In a drone's three-axis camera head, this arm links the upper motor, which pans, to the rear motor, which rolls. 100 a year. Datum: pan axis at the lower face of the pan motor's cup; y aft, z up.

- The pan motor's cup sits on the arm at z = 0. The roll motor's cup bears on it from ahead at y = 73, with its axis at z = −79. Each is held by four M2 screws at ±5 mm across and ±8 mm along the arm. A 6 mm sleeve centres the arm on the pan motor.
- Three cables, 4.5 mm wide side by side, come down through the sleeve and run to the roll motor's cup. Two enter at its centre, one 11.5 mm above. They must be sheltered from rain.
- The camera sweeps a ball of 69.8 mm radius about y = −13, z = −79.
- About 0.65 kg hangs from the roll motor, its centre some 80 mm ahead of the arm's upright. Peak 2.4 g.

The two motor faces must stay square to each other, or the picture leans. I mill the arm in one piece from 6061, with its whole profile cut from one side.

It is a band 16 mm wide and 8.5 mm thick that runs aft, slopes down and ends upright behind the roll motor. The cup's flat face reaches 17 mm above the roll axis, so I set the outer edge's last corner at z = −56, which takes the upright's flat to 17.3 mm. With the corner at z = −58 the flat would end at 15.7 mm, and the cup would ride about 0.03 mm up the bend and sit out of square. The cover strip follows the same bend, so I ask its designer to set that corner 2 mm higher too. The moment is 0.65 × 9.81 × 2.4 × 0.08 = 1.2 N m. That gives about 15 MPa at the screw holes, so the section is there for stiffness.

The camera's ball comes up to z = −9.2 and the arm's underside is at −8.5, so 0.7 mm is left. The pan motor's screw heads are therefore sunk 2 mm deep.

The cables lie in a groove on the inner side, 4.6 mm wide and 4.5 mm deep. A rebate 6.4 mm wide and 1.3 mm deep along its mouth takes a flush cover strip. A reamed 6 mm hole at the pan axis takes the centring sleeve and leads the cables through. At the other end the groove lies open to the roll motor's cup. The groove also runs out through the arm's front end, at y = −12, where a hole 4.6 mm wide and 3.2 mm high under the strip would let driving rain in to the cables. I therefore plug its first 5 mm with silicone when the strip is laid; the sleeve's hole begins 4 mm further aft, so the cables stay clear of the plug.

CAD program (OpenSCAD, mm):

```openscad
// Yaw arm.

$fn = 96;

CLEAR = 2.4;
CUP_FLOOR = 1.5;
DRIVE_L = 14;
DRIVE_SCREWS = [for (x = [-5, 5], y = [-8, 8]) [x, y]];
YAW_Z = 372;  // underside of the yaw cup
PITCH_Z = 293;  // roll and pitch axes
PITCH_Y = -13;  // the pitch axis runs through the camera's centre of mass; yoke and camera count y from it
YOKE_T = 6.5;
YOKE_Y = 64;
ROLL_Y = PITCH_Y + YOKE_Y + YOKE_T + DRIVE_L + CUP_FLOOR;  // where the roll cup meets the yaw arm
YAW_ARM_W = 16;
YAW_ARM_T = 8.5;
YAW_ARM_BEND = 24;
YAW_ARM = [
    [-12, YAW_Z],
    [24, YAW_Z],
    [69, 341],
    [ROLL_Y + YAW_ARM_T, 316],
    [ROLL_Y + YAW_ARM_T, PITCH_Z - 12]
];  // the last bend ends above the roll cup's flat face
GROOVE_W = 4.6;
GROOVE_DEPTH = 4.5;
WIRE_HOLE = 6;
HEAD_SINK = [4.3, 2];  // diameter, depth
REBATE_W = 6.4;
REBATE_DEPTH = 1.3;
BEND_STEPS = 12;
eps = 0.01;

// Direction of the arm's outer edge from corner k to the next.
function heading(k) =
    let (d = YAW_ARM[k + 1] - YAW_ARM[k]) atan2(d.y, d.x);

// Centre of the bend at corner k.
function bend_centre(k) =
    let (a = heading(k - 1), b = heading(k), out = (a + b) / 2 + 90)
    YAW_ARM[k] - [0, YAW_Z] - YAW_ARM_BEND / cos((a - b) / 2) * [cos(out), sin(out)];

// The arm's outer edge, moved inward by so much, as [y, z]; z = 0 is the yaw cup's underside.
// Both ends run on by "over".
function yaw_arm_line(depth, over = 0) =
    let (last = len(YAW_ARM) - 1)
    [
        [YAW_ARM[0].x - over, YAW_ARM[0].y - YAW_Z - depth],
        for (k = [1 : last - 1], i = [0 : BEND_STEPS])
            let (t = 90 + heading(k - 1) + (heading(k) - heading(k - 1)) * i / BEND_STEPS)
            bend_centre(k) + (YAW_ARM_BEND - depth) * [cos(t), sin(t)],
        [YAW_ARM[last].x - depth, YAW_ARM[last].y - YAW_Z - over]
    ];

function reversed(list) = [for (i = [len(list) - 1 : -1 : 0]) list[i]];

// What lies between two depths under the arm's outer edge.
module yaw_arm_band(near, far, width, over = 0) {
    rotate([90, 0, 90])
        linear_extrude(width, center = true)
            polygon(concat(yaw_arm_line(near, over), reversed(yaw_arm_line(far, over))));
}

// A hole through the arm, down from z = 0.
module through_hole(d) {
    translate([0, 0, -YAW_ARM_T - eps])
        cylinder(d = d, h = YAW_ARM_T + 2 * eps);
}

module yaw_arm_holes() {
    through_hole(WIRE_HOLE);
    for (p = DRIVE_SCREWS) {
        translate([p.x, p.y, 0])
            through_hole(CLEAR);
        translate([p.x, ROLL_Y + YAW_ARM_T, PITCH_Z - YAW_Z + p.y])
            rotate([-90, 0, 0])
                through_hole(CLEAR);
    }
}

// The camera's corners sweep close under these heads.
module yaw_arm_sinks() {
    for (p = DRIVE_SCREWS)
        translate([p.x, p.y, -YAW_ARM_T - eps])
            cylinder(d = HEAD_SINK[0], h = HEAD_SINK[1] + eps);
}

difference() {
    yaw_arm_band(0, YAW_ARM_T, YAW_ARM_W);
    // the groove's first 5 mm are plugged with silicone under the strip
    yaw_arm_band(YAW_ARM_T - GROOVE_DEPTH, YAW_ARM_T + 1, GROOVE_W, eps);
    yaw_arm_band(YAW_ARM_T - REBATE_DEPTH, YAW_ARM_T + 1, REBATE_W, eps);
    yaw_arm_holes();
    yaw_arm_sinks();
}
```
